- Needed: 400 a year, two per pipe crawler. Each turns a wheel axle from a motor that lies square to it.
- Datum: the point where the two axes cross; z runs outward along the axle.
- Mating pinion: 12 teeth, module 1.5, straight 20 degree stub teeth, 6 mm face. Its front stands 12.3 mm from the datum. The axle turns at half its speed, 55 rpm.
- Axle: 9.98 mm seat from z -3.5 to 11.2, then a 12 mm shoulder. A 3 mm cross hole passes through it at z 0.
- Torque: 3.3 N m running, 4.6 N m at the motor's current limit, both directions.
- Enclosure: 11.5 mm radius up to z 4.8, 19.3 mm beyond. A wall stands at z 11.5.
- Runs in stiff gear grease.

Half speed against 12 teeth means 24, with a 36 mm pitch diameter at the heel. At the mean radius of 15.3 mm, 4.6 N m puts 300 N on a tooth. That load reverses whenever the crawler backs out, so the wheel is 16MnCr5 with case-hardened teeth.

The blank is turned from bar and the teeth are milled in one set-up. A recess between hub and teeth, 24 mm across, lies about 0.2 mm below the tooth roots at its edge, so the cutter runs out there without touching the hub.

The 16 mm hub fits under the low part of the enclosure and clears the pinion's front by 4 mm. It fills the seat from z -3.5 to the shoulder at 11.2, which sets the mesh. A 3 mm pin through hub and axle takes the torque: 4.6 N m over 10 mm is 460 N, or 65 MPa in shear. The bore is ground after hardening, so the teeth run true to the axle.

The model, in FreeCAD:

```python
"""Bevel wheel. Case-hardened, and pinned to the rear axle through its hub"""

import math
import FreeCAD as App
import Part
from FreeCAD import Vector

MOTOR_X = 11.5
BEVEL_M, BEVEL_Z, BEVEL_FACE = 1.5, (12, 24), 6
BEVEL_TIP, BEVEL_ROOT, BEVEL_FILLET, BEVEL_BACKLASH = 0.8 * BEVEL_M, -BEVEL_M, 0.72, 0.1  # 20 degree stub teeth, at the heel
BEVEL_CONE = BEVEL_M * math.hypot(*BEVEL_Z) / 2
BEVEL_TOE = 1 - BEVEL_FACE / BEVEL_CONE
BEVEL_HUB = 16
BEVEL_SEAT = (10, 8, 22.7)  # diameter, from and to
SIDES = (1, -1)  # the two flanks of a tooth gap


def polar(r, angle):
    return r * math.cos(math.radians(angle)), r * math.sin(math.radians(angle))


def turned(*outline):
    """Revolves a closed outline of (diameter, z) about the z axis."""
    points = [Vector(d / 2, 0, z) for d, z in outline]
    return Part.Face(Part.makePolygon(points + points[:1])).revolve(Vector(0, 0, 0), Vector(0, 0, 1), 360)


def flank(m, teeth, radius, backlash):
    """Half the angle that an involute tooth spans at that radius, in degrees."""
    base = m * teeth / 2 * math.cos(math.radians(20))
    involute = lambda r: math.sqrt(max((r / base) ** 2 - 1, 0)) - math.acos(min(base / r, 1))
    return math.degrees((math.pi * m / 2 - backlash) / (m * teeth) + involute(m * teeth / 2) - involute(radius))


def pitch_cone(teeth):
    return math.asin(BEVEL_M * teeth / 2 / BEVEL_CONE)


def heel(teeth, up, turn=0):
    """A point of a bevel gear's back cone, so far over the pitch circle. The apex lies on the origin, the gear on +z."""
    cone = pitch_cone(teeth)
    return Vector(*polar(BEVEL_CONE * math.sin(cone) + up * math.cos(cone), turn), BEVEL_CONE * math.cos(cone) - up * math.sin(cone))


def heel_plane(teeth):
    """Square to the pitch line at the heel, with x pointing out of the cone."""
    x_dir = heel(teeth, 1) - heel(teeth, 0)
    return App.Placement(heel(teeth, 0), App.Rotation(x_dir, Vector(0, 1, 0), heel(teeth, 0), "ZXY"))


def bevel_gap(teeth):
    """The gap between two teeth in the heel's plane: involutes of the back cone, and a round root."""
    plane, virtual = heel_plane(teeth), teeth / math.cos(pitch_cone(teeth))
    pitch = BEVEL_M * virtual / 2
    to_local = plane.inverse()
    normal = plane.Rotation.multVec(Vector(0, 0, 1))

    def seen(up, s):
        point = heel(teeth, up, s * (180 - virtual * flank(BEVEL_M, virtual, pitch + up, BEVEL_BACKLASH)) / teeth)
        local = to_local.multVec(point * (BEVEL_CONE / point.dot(normal)))
        return Vector(local.x, local.y, 0)

    def side(s):
        """The points of one side, from the root line over the fillet and along the flank."""
        root, middle, tip = [seen(up, s) for up in (BEVEL_ROOT, BEVEL_TIP / 4, BEVEL_TIP + 0.4)]
        circle = Part.Circle(root, middle, tip)
        center, radius = circle.Center, circle.Radius
        # the root's fillet touches the root line and the outside of the flank's circle
        x = root.x + BEVEL_FILLET
        y = center.y - s * math.sqrt((radius + BEVEL_FILLET) ** 2 - (x - center.x) ** 2)
        round_center = Vector(x, y, 0)
        foot = Vector(root.x, y, 0)
        end = center + (round_center - center) * (radius / (radius + BEVEL_FILLET))
        way = (foot - round_center) + (end - round_center)
        halfway = round_center + way * (BEVEL_FILLET / way.Length)
        return [foot, halfway, end, middle, tip]

    a, b = [side(s) for s in SIDES]
    curves = [
        Part.Arc(a[0], a[1], a[2]),
        Part.Arc(a[2], a[3], a[4]),
        Part.LineSegment(a[4], b[4]),
        Part.Arc(b[4], b[3], b[2]),
        Part.Arc(b[2], b[1], b[0]),
        Part.LineSegment(b[0], a[0]),
    ]
    return Part.Wire([c.toShape() for c in curves])


def bevel_blank(teeth, inside, *hub):
    """The outline that is turned, as (diameter, z): from inside on its flat front over the face cone and the back cone, and on round the hub."""
    tip, root = heel(teeth, BEVEL_TIP), heel(teeth, BEVEL_ROOT - 0.3)
    return [(inside, tip.z * BEVEL_TOE), *[(2 * p.x, p.z) for p in (tip * BEVEL_TOE, tip, root)], *hub]


def run_out(teeth):
    """Where a gap's root leaves the flat front, as a share of the cone's length."""
    return BEVEL_TOE * heel(teeth, BEVEL_TIP).z / heel(teeth, BEVEL_ROOT).z


def bevel_gear(teeth, blank):
    """A straight bevel gear, with a gap on +x."""
    gap, place = bevel_gap(teeth), heel_plane(teeth).toMatrix()
    rims = [gap.transformGeometry(App.Matrix(f, 0, 0, 0, 0, f, 0, 0, 0, 0, f, 0, 0, 0, 0, 1) * place) for f in (run_out(teeth) - 0.02, 1.05)]
    cutter = Part.makeLoft(rims, True, True)
    return turned(*blank).cut([cutter.rotated(Vector(0, 0, 0), Vector(0, 0, 1), i * 360 / teeth) for i in range(teeth)])


BEVEL_ENDS = [x - MOTOR_X for x in BEVEL_SEAT[1:]]
WHEEL_RECESS = (24, 7.4)  # between hub and teeth, where the cutter runs out: diameter and floor
WHEEL_BLANK = bevel_blank(BEVEL_Z[1], WHEEL_RECESS[0], (33.5, BEVEL_ENDS[1]), (BEVEL_SEAT[0] + 0.6, BEVEL_ENDS[1]), (BEVEL_SEAT[0], BEVEL_ENDS[1] - 0.3), (BEVEL_SEAT[0], BEVEL_ENDS[0]),
                          (BEVEL_HUB - 0.6, BEVEL_ENDS[0]), (BEVEL_HUB, BEVEL_ENDS[0] + 0.3), (BEVEL_HUB, WHEEL_RECESS[1]), WHEEL_RECESS)

wheel = bevel_gear(BEVEL_Z[1], WHEEL_BLANK)
floor_edges = [e for e in wheel.Edges if abs(e.CenterOfMass.z - WHEEL_RECESS[1]) < 0.01]
wheel = wheel.makeFillet(0.5, [max(floor_edges, key=lambda e: e.Length)])
pin_hole = Part.makeCylinder(3 / 2, BEVEL_HUB + 2, Vector(-BEVEL_HUB / 2 - 1, 0, 0), Vector(1, 0, 0))

result = wheel.cut(pin_hole)
Part.show(result)
```
